This tube is the frame of a hand-held mortar gun: an auger turns in it and pushes mortar forward to a nozzle. Measure from its rear end, along its axis.

- A bearing housing, 34.43 mm in diameter and 52 mm long, is pressed in flush with the rear. Its drain, 4 mm wide, points down at 42.5 mm.
- The auger's flight is 31.5 mm across and runs from 58 to 242 mm. It needs 1 to 1.5 mm of radial clearance.
- A hopper shaped to a 38 mm outside diameter sits on top, its foot from 26 to 144 mm. Mortar must drop from it onto the flight, and a hose must reach the housing's face.
- The nozzle's shoulder seals on the front end at 254 mm. Its socket is 38.3 mm wide, with four left-hand ribs of 12 mm lead, 0.8 mm high, lying 2 to 9 mm behind that end.
- Pressure: 2 bar. Wet, abrasive mortar.
- 4,000 a year.

The hopper and nozzle fix 38 mm outside. Stock tube with a 2 mm wall leaves a 34 mm bore and 1.25 mm round the flight, so mild steel S235 tube can be sawn and used as it comes.

Only the rear is bored, to 34.4 mm, for a press fit of 0.03 mm. The window is milled from the housing's face at 52 mm to 142 mm, down to 5 mm above the axis. That bares the flight and the housing's face, and leaves the lower half as a trough. Its corners have a 3 mm radius.

The front carries four left-hand grooves, 0.8 mm deep with rounded roots. They leave 1.2 mm of wall, where 2 bar causes 0.2 × 17 / 1.2 = 2.8 MPa. The grooves begin ahead of the flight's end, so a flight that rubs meets the full wall. They run on past the nozzle's ribs, so the shoulder seats first. A 4 mm hole below meets the housing's drain.

CAD program (CadQuery, mm):

```python
"""Barrel."""

from math import sqrt
import cadquery as cq

BARREL_D, BARREL_L = 38, 254
BARREL_WALL = 2
BORE = BARREL_D - 2 * BARREL_WALL
WINDOW_TO, WINDOW_SILL, WINDOW_R = 142, 5, 3  # feed window from the housing's face on, cut down to a sill above the axis
REGISTER_D = 34.4  # the rear end is bored true for the bearing housing
STARTS = 4
THREAD_LEAD = 12
THREAD_L = 9
THREAD_DEPTH = 0.8
THREAD_R = 0.8
BEARING_W = 8
SEAL_W = 5
BEARING_X = 4.5
SPACER_L = 12
BEARINGS_X = (BEARING_X, BEARING_X + BEARING_W + SPACER_L)
SHOULDER_X = BEARINGS_X[1] + BEARING_W
CHAMBER_L = 5
WEEP_D = 4
SEAL_X = SHOULDER_X + 2.5  # the rear one of the two seals inside the bearing housing
SEALS_X, WEEP_X = (SEAL_X, SEAL_X + SEAL_W + CHAMBER_L), SEAL_X + SEAL_W + CHAMBER_L / 2
WEB_T = 2
HOUSING_L = SEALS_X[1] + SEAL_W + WEB_T
CHAMFER = 0.5
NOZZLE_DRAFT = 0.25


def thread(root, start, end):
    """The four ridges of the nozzle thread, along X from start to end; x = 0 is the barrel's mouth."""
    apex = root - THREAD_R * (sqrt(2) - 1)
    high = root - apex + THREAD_DEPTH + NOZZLE_DRAFT
    tangent = THREAD_R / sqrt(2)
    path = cq.Wire.makeHelix(THREAD_LEAD, end - start, root, lefthand=True)
    ridge = (
        cq.Workplane("XZ")
        .moveTo(apex + tangent, -tangent)
        .threePointArc((root, 0), (apex + tangent, tangent))
        .lineTo(apex + high, high)
        .lineTo(apex + high, -high)
        .close()
        .sweep(path, isFrenet=True)
    )
    return [
        ridge.rotate((0, 0, 0), (0, 0, 1), 360 * (i / STARTS - start / THREAD_LEAD))
        .rotate((0, 0, 0), (0, 1, 0), 90)
        .translate((start, 0, 0))
        for i in range(STARTS)
    ]


grooves = thread(BARREL_D / 2 - THREAD_DEPTH, -THREAD_L, 2)
barrel = (
    cq.Workplane("YZ")
    .circle(BARREL_D / 2)
    .extrude(BARREL_L)
    .faces(">X")
    .edges()
    .chamfer(CHAMFER)
    .cut(cq.Workplane("YZ").circle(BORE / 2).extrude(BARREL_L))
)
for groove in grooves:
    barrel = barrel.cut(groove.translate((BARREL_L, 0, 0)))

register = cq.Workplane("YZ").circle(REGISTER_D / 2).extrude(HOUSING_L + CHAMFER)
window = (
    cq.Workplane("XY", origin=(HOUSING_L, 0, WINDOW_SILL))
    .box(WINDOW_TO - HOUSING_L, 2 * BARREL_D, BARREL_D, centered=(False, True, False))
    .edges("|Y")
    .fillet(WINDOW_R)
)
weep = cq.Workplane("XY", origin=(WEEP_X, 0, -BARREL_D)).circle(WEEP_D / 2).extrude(BARREL_D)

result = barrel.cut(register).cut(window).cut(weep)
```
